Inside one cheek of a robot's wrist, two parallel shafts 108 mm apart must turn at equal speed in opposite directions. The same gear goes on both, 600 a year.

Measured from the outer face of each shaft's bearing holder:

- The shaft is 15 mm in diameter and ends at 24 mm. It has a key 5 × 5 × 12 mm.
- The bearing's inner ring is flush with that face and 21.4 mm across. The gear must bear on this ring and touch nothing else of the bearing.
- Four M5 screws hold the bearing holder, on a 76 mm circle. Their heads stand 5 mm high. The holder is fitted with its gear already pressed on, so the screws must go in past it.
- The chamber leaves 60 mm radius round the second shaft, and a cover lies at 32.8 mm.
- Peak torque is 28 N m, at about 2,600 rpm, in grease.

Equal gears at 108 mm centres mean 54 teeth of module 2. Over the tips that is 112 mm, which leaves 4 mm to the chamber's wall.

The teeth are 16 mm wide, from 8 to 24 mm, so they pass 3 mm above the screw heads. A stepped hub fills the space below: 30 mm across, then a nose 21 mm across and 2 mm high that meets only the bearing's inner ring. Four 15 mm holes through the web, on the 76 mm circle, let the M5 screws and their key through. A puller's legs fit them too.

Tooth force at peak is 28 / 0.054 = 520 N, but the pitch circle runs at about 15 m/s. I hob the gear from 16MnCr5, case-harden it, and have the flanks ground to take out the distortion. The bore is ground 0.012 mm under size for a press fit, with a keyway beside it. In a closed nose, the keyway's corners would come within 0.4 mm of the outside; so thin a wall hardens right through, and can crack off into the gears. So before the gear is hardened, the keyway is milled open through the nose's side, 5 mm wide and over the nose's full 2 mm of height; the rest of the nose still bears on the ring.

The model, in build123d:

```python
"""Cheek gear."""

import math
from dataclasses import dataclass
from build123d import *

LEAD_IN = 0.5
ROUGH_BREAK = 1.5
SNUG = 0.012
BACKLASH = 0.2
PITCH = {3: 0.5, 4: 0.7, 5: 0.8, 6: 1, 8: 1.25, 10: 1.5, 12: 1.75, 16: 2, 20: 2.5, 24: 3}


def facing(way, x=0, y=0, z=0):
    """The plane through a point that looks along one of the piece's axes."""
    normal = [(way[1] == axis) * int(way[0] + "1") for axis in "XYZ"]
    return Plane((x, y, z), x_dir=(0, 1, 0) if way[1] == "X" else (1, 0, 0), z_dir=normal)


def polar(radius, angle):
    return radius * math.cos(math.radians(angle)), radius * math.sin(math.radians(angle))


def circle(diameter, count, start=None):
    return [polar(diameter / 2, (180 / count if start is None else start) + 360 * k / count) for k in range(count)]


@dataclass(frozen=True)
class Holes:
    """Drilled, tapped or reamed holes into a face; sink is a counterbore (d, depth), above the metal that stands over the face."""

    on: Plane
    spots: list
    d: float
    depth: float
    kind: str = "drill"
    sink: tuple = None
    above: float = 0
    fine: float = None

    @property
    def pitch(self):
        return self.fine or PITCH[self.d]

    @property
    def drilled(self):
        """Diameter and depth of the drill."""
        if self.kind == "tap":
            return round(self.d - self.pitch + 0.01, 1), self.depth + 3 * self.pitch
        return self.d - (0.5 if self.d > 13 else 0.2) * (self.kind == "ream"), self.depth

    def places(self, lift=0):
        return [self.on.location * Pos(x, y, lift) for x, y in self.spots]

    def profile(self):
        (d, depth), top = self.drilled, self.above + 0.5
        mouth = [(self.sink[0] / 2, top), (self.sink[0] / 2, -self.sink[1]), (self.d / 2, -self.sink[1])] if self.sink else [(self.d / 2, top)]
        floor = dict.fromkeys([(self.d / 2, -self.depth), (d / 2, -self.depth), (d / 2, -depth)])
        return [(0, top), *mouth, *floor, (0, -depth - 0.3 * d)]


@dataclass(frozen=True)
class Rim:
    """The chamfer on a face's round edge: round its outside, or inside at the mouths of holes; it sweeps from the plane's x axis."""

    on: Plane
    d: float
    size: float = ROUGH_BREAK
    inside: bool = False
    spots: tuple = ((0, 0),)
    sweep: float = 360
    places = Holes.places

    def profile(self):
        r, way = self.d / 2, -1 if self.inside else 1
        return [(r - way * (self.size + 0.5), 0.5), (r + way * 2, 0.5), (r + way * 2, -self.size - 2)]


def outline(points, on=Plane.XY):
    """A sketch through corners (x, y) or rounded corners (x, y, radius)."""
    with BuildSketch(on) as sketch:
        Polygon(*[p[:2] for p in points], align=None)
        for x, y, radius in (p for p in points if len(p) > 2):
            fillet(sketch.vertices().sort_by_distance((x, y, 0))[0], radius)
    return sketch.sketch


def oblong(x0, x1, y0, y1, radius=0):
    return [(x, y, radius)[: 3 if radius else 2] for x, y in ((x0, y0), (x1, y0), (x1, y1), (x0, y1))]


def slab(points, z0, z1, on=Plane.XY, mode=Mode.ADD, shape=outline):
    """Extrudes an outline between two heights over a plane."""
    extrude(shape(points, on.offset(z0)), z1 - z0, dir=on.z_dir, mode=mode)


def revolved(profile, on=Plane.XY, mode=Mode.ADD, sweep=360):
    """Revolves a profile (radius, height) about a plane's normal."""
    revolve(outline(profile, Plane(on.origin, x_dir=on.x_dir, z_dir=-on.y_dir)), Axis(on.origin, on.z_dir), sweep, mode=mode)


def machine(*cuts):
    """Cuts hole patterns and chamfers into the piece in hand."""
    for cut in cuts:
        with BuildPart(mode=Mode.PRIVATE) as tool:
            revolved(cut.profile(), sweep=cut.sweep if isinstance(cut, Rim) else 360)
        with Locations(*cut.places()):
            add(tool.part, mode=Mode.SUBTRACT)


@dataclass(frozen=True)
class Round:
    """A turned piece along z from 0: steps (diameter, up to z) outside and inside; a bore of 0 is solid metal; flare is the chamfer inside."""

    outside: list
    inside: list = None
    flare: float = LEAD_IN

    @property
    def length(self):
        return self.outside[-1][1]

    def side(self, steps, way):
        """The corners of one side, with a lead-in on each that stands out."""
        points, z0, lead = [], 0, LEAD_IN if way > 0 else self.flare
        for k, (d, z1) in enumerate(steps):
            for other, z, into in ((k - 1, z0, 1), (k + 1, z1, -1)):
                proud = d and (not 0 <= other < len(steps) or way * (d - steps[other][0]) > 4 * LEAD_IN)
                points += [(d / 2 - way * lead, z), (d / 2, z + into * lead)][::into] if proud else [(d / 2, z)]
            z0 = z1
        return points

    def profile(self):
        return self.side(self.outside, 1) + self.side(self.inside or [(0, self.length)], -1)[::-1]


@dataclass(frozen=True)
class Key:
    """A parallel key DIN 6885 A, and how deep it lies in the shaft."""

    width: float
    height: float
    length: float
    sunk: float

    def reach(self, shaft):
        """From the axis to the floor of the hub's keyway."""
        return shaft / 2 - self.sunk + self.height + 0.3


def keyway(key, shaft, z0, z1):
    slab(oblong(0, key.reach(shaft), -key.width / 2, key.width / 2), z0, z1, mode=Mode.SUBTRACT)


def flank(module, teeth):
    """Radius and half angle of an involute tooth, from root to tip."""
    pitch, root = module * teeth / 2, module * (teeth / 2 - 1.25)
    base = pitch * math.cos(math.radians(20))
    involute = lambda r: math.tan(a := math.acos(min(base / r, 1))) - a
    start = max(base, root)
    radii = [root] * (root < base) + [start + (pitch + module - start) * f for f in (0, 0.15, 0.4, 0.7, 1)]
    return [(r, math.degrees((math.pi * module / 2 - BACKLASH / 2) / (2 * pitch) + involute(pitch) - involute(r))) for r in radii]


@dataclass(frozen=True)
class Gear:
    blank: Round
    module: float
    teeth: int
    face: tuple
    key: Key = None
    shaft: float = 0


def spur_gear(gear):
    """Turns the blank, and cuts teeth and keyway."""
    revolved(gear.blank.profile())
    points, half = flank(gear.module, gear.teeth), 180 / gear.teeth
    with BuildSketch() as gap:
        with BuildLine():
            sides = [[polar(r, half + way * (half - a)) for r, a in points] for way in (-1, 1)]
            for side in sides:
                Spline(side[-5:])
            Polyline(*sides[0][-5::-1], *sides[1][:-4])
            Polyline(sides[0][-1], polar(points[-1][0] + gear.module, half), sides[1][-1])
        make_face()
    gaps = [place * gap.face() for place in PolarLocations(0, gear.teeth)]
    extrude([Pos(0, 0, gear.face[0]) * g for g in gaps], gear.face[1] - gear.face[0], dir=(0, 0, 1), mode=Mode.SUBTRACT)
    if gear.key:
        keyway(gear.key, gear.shaft, 0, gear.blank.length)


SHAFT_KEY = Key(5, 5, 12, 3)
WRIST_MODULE = 2
CROSS_OUT = 108
QUILL_FACE = 114
QUILL_HOLES = [Holes(facing("+Y", x, QUILL_FACE), circle(76, 4), 5, 9.5, "tap") for x in (0, CROSS_OUT)]


def end_of(blank):
    return facing("+Z", z=blank.length)


def tips(module, teeth):
    return module * (teeth + 2)


CHEEK_TEETH = CROSS_OUT // WRIST_MODULE
CHEEK_GEAR = Gear(Round([(21, 2), (30, 8), (tips(WRIST_MODULE, CHEEK_TEETH), 24)], [(15 - SNUG, 24)]), WRIST_MODULE, CHEEK_TEETH, (8, 24), SHAFT_KEY, 15)
CHEEK_GEAR_HOLES = Holes(end_of(CHEEK_GEAR.blank), QUILL_HOLES[0].spots, 15, 18)  # the screws of the bearing holder (the quill) and their key pass through, and so do a puller's legs


def hobbed(gear, *cuts):
    with BuildPart() as part:
        spur_gear(gear)
        machine(*cuts)
    return part.part


def make_cheek_gear():
    """The keyway is open through the nose's side, where a wall would be so thin that it hardens right through."""
    nose, height = CHEEK_GEAR.blank.outside[0]
    with BuildPart() as part:
        add(hobbed(CHEEK_GEAR, CHEEK_GEAR_HOLES))
        slab(oblong(0, nose / 2 + 1, -SHAFT_KEY.width / 2, SHAFT_KEY.width / 2), 0, height, mode=Mode.SUBTRACT)
    return part.part


result = make_cheek_gear()
```
